Please design a spring that helps a small walking robot's knee servo to straighten the shank. We need ten a year.

It sits round an 11 mm nylon bush on a rod across the knee. Along the rod it has the space from 1.3 mm off the knee's middle, where the bush's flange ends, to the knee plate at 18 mm. Measured from the rod's axis, a second rod, 5 mm thick, lies 11.5 mm above. The swinging link has a cross web that starts 22.5 mm below; with the link plumb, the web's rear face is 6 mm ahead of the axis. The spring may push against both.

The link swings from 25° forward (the straight end) to 65° back (full crouch). At 38° back we need at least 0.4 N m. At the straight end it should give no more than 0.1 N m, because it then only works against the servo.

A torsion spring fits the bush and needs no anchors: its short leg lies behind the second rod and its long leg behind the web.

Wire of 1.8 mm on a 14 mm mean diameter, with six turns and a part, gives 6.5 N mm a degree. I let it go slack 10° past the straight end. It then gives 6.5 × 73 = 475 N mm at 38° back and 65 N mm at the straight end. Play on the bush may take 60 N mm off, which still leaves 0.4 N m.

The program draws the spring in its free shape, and it is made to that: 14 mm mean diameter, and 6 turns and 35° from leg to leg. In the standing robot, with the link 1.5° forward, it is already wound by 33.5°, to 6 turns and 68°. Made to that shape it would give only 6.5 × 39.5 = 257 N mm at 38° back, which is too weak.

In full crouch it holds 650 N mm. That is about 1,250 MPa with the curvature factor, so at 0.7 of tensile strength the wire needs about 1,800 MPa.

The coil is 12.2 mm inside and closes to about 11.6 in full crouch, still clear of the bush. It is 13.1 mm long when free and about 13.6 in full crouch, in 16.7 mm of space. The long leg, 28 mm, reaches about 6 mm past the web's edge, so it can't slip off.

CAD program (CadQuery, mm):

```python
"""Shank spring, drawn in its free shape, to which it is made; in the robot it is always wound.

The rod's axis is z, with the knee's middle at z = 0 and the knee plate at z = -18. The stay is the swinging link.
"""

import math
import cadquery as cq

SHEET = 2  # brackets; the inside bend radius is one thickness
ROD_D = 5
LINK = 92
STAY_WEB_AT = 50.5
WEB_HALF = 19
FLANGE_HOLE = 8  # screws of a channel, from its outer face
THIGH_STAY = (48, -23.5)
SHANK_STAY = (51, 23)
KNEE_TOP = (3, 58)
KNEE_STAY = (KNEE_TOP[0] + THIGH_STAY[0], KNEE_TOP[1] + THIGH_STAY[1])
SPRING_WIRE, SPRING_D, SPRING_PITCH, SPRING_TURNS = 1.8, 14, 1.85, 6  # mean diameter; whole turns
SPRING_SHORT, SPRING_LONG = 10, 28  # its legs: one behind the other rod, one behind the stay's web
SPRING_START, SPRING_FREE = 14, -35  # it is slack with the link 35 degrees forward of plumb, 10 past the straight end
WEB_EDGE = LINK - STAY_WEB_AT - WEB_HALF  # from a knee rod to its stay's web
WEB_BACK = {"thigh": FLANGE_HOLE, "shank": SHEET - FLANGE_HOLE}  # that web's rear face, behind the stay's pivots


def spring_leg(back, along, r):
    """The slope, backward from the stay's line, of the tangent to a spring's coil that passes behind a round of radius r."""
    reach = (SPRING_D + SPRING_WIRE) / 2 + r
    return math.degrees(math.atan(back / along) + math.asin(reach / math.hypot(back, along)) * math.copysign(1, along))


ROD_PITCH = KNEE_STAY[1] - SHANK_STAY[1]
SHORT_SLOPE = spring_leg(0, -ROD_PITCH, ROD_D / 2)
LONG_SLOPE = {link: spring_leg(back, WEB_EDGE, 0) for link, back in WEB_BACK.items()}


def spring_turns(link):
    """From leg to leg, in the free shape."""
    return SPRING_TURNS + (LONG_SLOPE[link] + SPRING_FREE - SHORT_SLOPE) / 360


def spring_path(link):
    """The middle of the wire, left-handed along z, with x backward and y toward the stay's web."""
    helix = cq.Wire.makeHelix(SPRING_PITCH, SPRING_PITCH * spring_turns(link), SPRING_D / 2, lefthand=True)
    coil = helix.moved(cq.Location((0, 0, -SPRING_START), (0, 0, 1), 180 - SHORT_SLOPE)).Edges()[0]
    start, end = coil.startPoint(), coil.endPoint()
    short, long = (
        cq.Vector(t.x, t.y, 0).normalized() * length
        for t, length in ((coil.tangentAt(0), SPRING_SHORT), (coil.tangentAt(1), SPRING_LONG))
    )
    return [cq.Edge.makeLine(start - short, start), coil, cq.Edge.makeLine(end, end + long)]


link = "shank"

path = spring_path(link)
result = (
    cq.Workplane(cq.Plane(origin=path[0].startPoint(), normal=path[0].tangentAt(0)))
    .circle(SPRING_WIRE / 2)
    .sweep(cq.Wire.assembleEdges(path), transition="transformed")
)
```
